Two of these rails run the length of the machine and carry engine, platform, grain tank and fuel. Please design the rail.

With y to the rear and z up from the ground, it lies at z 680 on three cross bearers, each 100 wide, centred on y 400, 1300 and 2200. Only the first two stand on the undercarriage; the third is carried by the rails. Between the bearers a second member, a 50 x 100 x 5 tube on edge, will be welded beneath it. Decks and feet lie on its top at z 760, from y -640 to 2620. The tank's feet are held by M8 at y 692 and 2058 on the centreline, in threaded bosses of 16 diameter.

Loads on one rail ahead of the first bearer: 1 kN at y -610, 1 kN at y -90 and 0.8 kN at y 20. Each tank foot brings 2.6 kN. On the move, fuel and unloader add up to 2 kN on one rail at y 2430. Allow 2.5 times for rough ground. We build 200 a year.

The front overhang decides the section, since the longer one behind the second bearer is backed by the member below. At the first bearer's edge, y 350, the moment is 1.0 x 0.96 + 1.0 x 0.44 + 0.8 x 0.33 = 1.66 kN m. The height is given as 80 mm. A 50 x 80 x 5 box with rounded corners has a modulus of about 22,300 mm³, so the stress is 75 MPa standing and 187 MPa with the 2.5 times for rough ground. S355 takes that.

Behind the second bearer's edge, y 1350, the moment is 2.6 x 0.71 + 2.0 x 1.08 = 4.0 kN m. Welded together, rail and lower member have a modulus of about 81,500 mm³, so the stress is 49 MPa standing and 123 MPa on rough ground. That holds only if the lower member is also welded to the second bearer, ahead of it and behind it, down both sides and along the bottom. It ends at the bearer's faces, and welded to the rail only it would give no sure help there. The rail alone would reach about 450 MPa, which is beyond the yield point of S355, so it must not carry the tank before all these welds are made.

One unbroken length of 3,260 mm avoids a joint over a bearer. The rail is rectangular tube sawn square. The 50 mm wide top, flat over 30 mm, gives the decks and the tank's feet a seat to weld or bolt to.

The only holes are two of 16 mm in the top wall, at y 692 and 2058, for the threaded bosses. A 5 mm wall is too thin for a lasting M8 thread. The bottom wall stays whole.

CAD program (FreeCAD, mm):

```python
"""Long rail."""

import FreeCAD as App
import Part
from FreeCAD import Vector

Y = Vector(0, 1, 0)
Z = Vector(0, 0, 1)


def rounded_bar(u0, u1, v0, v1, r, y0, y1):
    """A bar along y with its four long edges rounded."""
    bar = Part.makeBox(u1 - u0, y1 - y0, v1 - v0, Vector(u0, y0, v0))
    long_edges = [e for e in bar.Edges if abs(e.tangentAt(e.FirstParameter).dot(Y)) > 0.99]
    return bar.makeFillet(r, long_edges)


def box_tube(u0, u1, v0, v1, wall, y0, y1):
    outer = rounded_bar(u0, u1, v0, v1, 2 * wall, y0, y1)
    inner = rounded_bar(u0 + wall, u1 - wall, v0 + wall, v1 - wall, wall, y0, y1)
    return outer.cut(inner)


def drill(shape, points, d, depth=14):
    """A hole under each bolt head."""
    return shape.cut([Part.makeCylinder(d / 2, depth, p, -Z) for p in points])


BOSS_D = {6: 12, 8: 16}
RAIL_Z = 680
DECK = 760
RAIL_Y0 = -640
RAIL_Y1 = 2620
TANK_Y0 = 720
TANK_Y1 = 2030
TANK_FOOT_YS = (TANK_Y0 - 28, TANK_Y1 + 28)

rail = box_tube(-25, 25, RAIL_Z, DECK, 5, RAIL_Y0, RAIL_Y1)
rail = drill(rail, [Vector(0, y, DECK) for y in TANK_FOOT_YS], BOSS_D[8])

result = rail
Part.show(result)
```
